This is the upper fork of a two-axis joint at the foot of an actuator leg. Datum: the joint's centre, x along the fork's own axis, z up the leg.

- Cross: its thrust faces need 39 mm between the ears. Two needle bearings, 12 × 8 mm, are centred at x = ±24. The cross is 16 mm thick, and its other two arms, along y, must swing ±25° about x beneath the fork.
- Screw heads, 13 mm across, begin at x = ±28.45 and must not rub on the fork.
- Side plates lie at x = ±30 from z = 13 up. They push down on the fork at z = 22, on a ledge 1 mm wide, and are held by M4 screws at y = ±5.5, z = 17.5.
- A motor begins at z = 24.

The leg pushes or pulls up to 3,250 N. Yearly need: 72.

Each ear takes half the leg's force, 1,625 N, through a thin bearing cup, and the side plates press on two narrow ledges. On 2 × 1 × 22 mm that is 74 MPa, so I choose 7075-T6. At 72 a year it is milled from solid.

The bridge's underside is set by the swinging cross. At 25° the cross's upper face reaches 8 / cos 25° + 11 × tan 25° = 14.0 mm at the fork's edge. The gap therefore ends at 14.5, and 7.5 mm of bridge remains below the top at 22, which clears the motor by 2 mm.

The ears are 8.5 mm thick, enough for the 8 mm bearing, and rounded to 11 mm radius. Their bores are 11.96 mm, tight for a drawn cup in aluminium. Below z = 13 the outside steps in from 30 to 28 mm, which keeps it 0.45 mm clear of the screw heads. The M4 threads are 8.5 mm deep and run into solid metal. In pull these four screws carry the load alone, about 810 N each.

The model, in FreeCAD:

```python
"""Yoke."""

from math import radians, tan

import FreeCAD as App
import Part
from FreeCAD import Vector

S_CHEEK = 13
LEAD_IN = 0.5
PITCH = {2: 0.4, 2.5: 0.45, 3: 0.5, 4: 0.7, 5: 0.8, 6: 1, 10: 1.5}  # ISO 261 coarse
DRILL_POINT = 140
EAR_R, EAR_IN, EAR_OUT = 11, 19.5, 28
NEEDLE_OD = 12
NEEDLE_SEAT = NEEDLE_OD - 0.04  # S7, for a drawn cup in aluminium; a shouldered mandrel sets it flush outside, 0.5 back from the thrust face
YOKE_HALF, YOKE_TOP, CHEEK_TAP = 30, 22, 8.5
YOKE_GAP = 14.5  # from the pivot to the bridge between the ears, which the cross's other arms swing under
YOKE_SCREWS = [(y, (S_CHEEK + YOKE_TOP) / 2) for y in (-5.5, 5.5)]
X = Vector(1, 0, 0)


def bore(shape, p, normal, d, depth, lead=0):
    """A flat-bottomed hole, with a lead-in if asked."""
    shape = shape.cut(Part.makeCylinder(d / 2, depth, p, -normal))
    if lead:
        shape = shape.cut(Part.makeCone(d / 2 + lead, d / 2, lead, p, -normal))
    return shape


def drilled(shape, p, normal, d, depth):
    shape = bore(shape, p, normal, d, depth)
    point = d / 2 / tan(radians(DRILL_POINT / 2))
    return shape.cut(Part.makeCone(d / 2, 0, point, p - normal * depth, -normal))


def tapped(shape, p, normal, d, depth):
    """A blind thread at its major diameter, drilled two pitches deeper."""
    pitch = PITCH[d]
    shape = drilled(shape, p, normal, d - pitch, depth + 2 * pitch)
    return bore(shape, p, normal, d, depth)


def yoke_side(x):
    left, right = Vector(x, -EAR_R, 0), Vector(x, EAR_R, 0)
    arc = Part.Arc(left, Vector(x, 0, -EAR_R), right).toShape()
    top = Part.makePolygon([right, Vector(x, EAR_R, YOKE_TOP), Vector(x, -EAR_R, YOKE_TOP), left])
    return Part.Face(Part.Wire([arc] + top.Edges))


yoke = yoke_side(-YOKE_HALF).extrude(X * (2 * YOKE_HALF))
yoke = yoke.cut(Part.makeBox(2 * EAR_IN, 4 * EAR_R, YOKE_GAP + 2 * EAR_R,
                             Vector(-EAR_IN, -2 * EAR_R, -2 * EAR_R)))
for x in (-YOKE_HALF, EAR_OUT):
    yoke = yoke.cut(Part.makeBox(YOKE_HALF - EAR_OUT, 4 * EAR_R, S_CHEEK + 2 * EAR_R,
                                 Vector(x, -2 * EAR_R, -2 * EAR_R)))
for side in (X, -X):
    yoke = bore(yoke, side * EAR_OUT, side, NEEDLE_SEAT, EAR_OUT - EAR_IN, LEAD_IN)
    for y, s in YOKE_SCREWS:
        yoke = tapped(yoke, Vector(side.x * YOKE_HALF, y, s), side, 4, CHEEK_TAP)

result = yoke.removeSplitter()
Part.show(result)
```
